Two 18650 cells lie side by side, pointing opposite ways, and this part joins them in series at one end of their box. Datum: midway between the cells' axes, at their height.
- The cell axes are 19.4 mm apart. Behind each is an upright ABS slot, open at the top, 15.1 mm wide and 0.5 mm deep at its foot and widening upward by 0.6° a side, with ledges 8.1 mm below the axes.
- The ribs that form the slots rise 1.3 mm above the axes, also between the cells. Their fronts are 1.65 mm from the wall.
- One cell presents a button 6.6 mm across and 1.2 mm high. The other is pressed by a coil spring, 8 mm outside and of 0.7 mm wire, soldered to this part.
- A cell's flat end must not reach the metal if it is put in backwards.
- 2.9 A with the motors stalled, 3.4 A when the cells are full; up to 13 N a cell; the lid is 9.9 mm up.
- 5,000 a year, held without screws or glue.

Both poles are at the same potential here, so a single piece of metal can replace two contacts and a soldered wire. I stamp it from 0.4 mm DC01 steel and plate it with nickel, which takes the spring's solder.

Two legs, each 14.8 mm wide, slide down the slots onto the ledges. The ribs between the cells are in the way of a straight plate, so the legs join only above them: the bridge starts 1.8 mm above the axes, 0.5 mm clear of the ribs, and is 4.9 mm high. At 3.4 A its 2 mm² carries 1.7 A/mm², which hardly warms it.

Each leg has a pip 0.7 mm high on its cell's axis. One meets the button and the other centres the spring. Both stay 0.55 mm behind the ribs' fronts, out of reach of a flat end. Barbs on all four edges hold the piece down. They stand out 0.3 mm and bite 0.1 mm, as the draft has widened the slots by 0.05 mm a side at that height. Barbs of 0.25 mm would bite only 0.05 mm, and a slot moulded 0.1 mm too wide would let go; these still bite 0.05 mm there.

The model, in CadQuery:

```python
"""Link contact. Joins the cells in series at the far end. Its back lies on z = 0, and y is up"""

import cadquery as cq

BOX_WALL = 1.4
LID_EDGE = 12
CELL_D = 18.6
CELL_Y = 9.7
CELL_Z = BOX_WALL + CELL_D / 2
SLOT_PLAY = 0.1
CONTACT_T = 0.4
CONTACT_W = 15
CONTACT_H = 14.8
CONTACT_TAG = (4, 2.8)
CONTACT_FOOT = BOX_WALL + 1.2  # each contact stands on two ledges, clear of the floor's radius
BARB_AT, BARB_OUT, BARB_L = 4, 0.3, 1.5  # on both edges; they bite 0.1 into the slot's sides, which the draft has widened there
PIP_D, PIP_H = 5, 0.7  # meets a cell's button, or centres a spring; it lies 0.5 behind the shoulders, out of reach of a cell's flat end


def contact_edge(side, middle=0):
    """One edge of a contact plate from its foot up past the barb; the pip lies at (middle, 0)."""
    foot, half = CONTACT_FOOT - CELL_Z, CONTACT_W / 2 - SLOT_PLAY
    steps = [(half - 0.6, 0), (half, 1), (half, BARB_AT - BARB_L), (half + BARB_OUT, BARB_AT - 0.5), (half + BARB_OUT, BARB_AT), (half, BARB_AT + 0.2)]
    return [(middle + side * x, foot + y) for x, y in steps]


def contact_outline(linked):
    """The corners of a single plate with its solder tag, or of two plates that a bridge joins above the slots' ribs."""
    half, top = CONTACT_W / 2 - SLOT_PLAY, CONTACT_FOOT + CONTACT_H - CELL_Z
    if linked:
        right = [(CELL_Y - half, LID_EDGE + 0.5 - CELL_Z), *contact_edge(-1, CELL_Y)[::-1], *contact_edge(1, CELL_Y), (CELL_Y + half, top)]
    else:
        right = [*contact_edge(1), (half, top), (CONTACT_TAG[0] / 2, top), (CONTACT_TAG[0] / 2, top + CONTACT_TAG[1])]
    return [*right, *[(-x, y) for x, y in right[::-1]]]


linked = True

pips = (
    cq.Workplane("XY")
    .rarray(2 * CELL_Y, 1, 1 + linked, 1)
    .eachpoint(cq.Solid.makeCone(PIP_D / 2 + PIP_H, PIP_D / 2, PIP_H))
)

plate = (
    cq.Workplane("XY")
    .polyline(contact_outline(linked))
    .close()
    .extrude(CONTACT_T)
    .union(pips.translate((0, 0, CONTACT_T)))
    .cut(pips)
)

result = plate
```
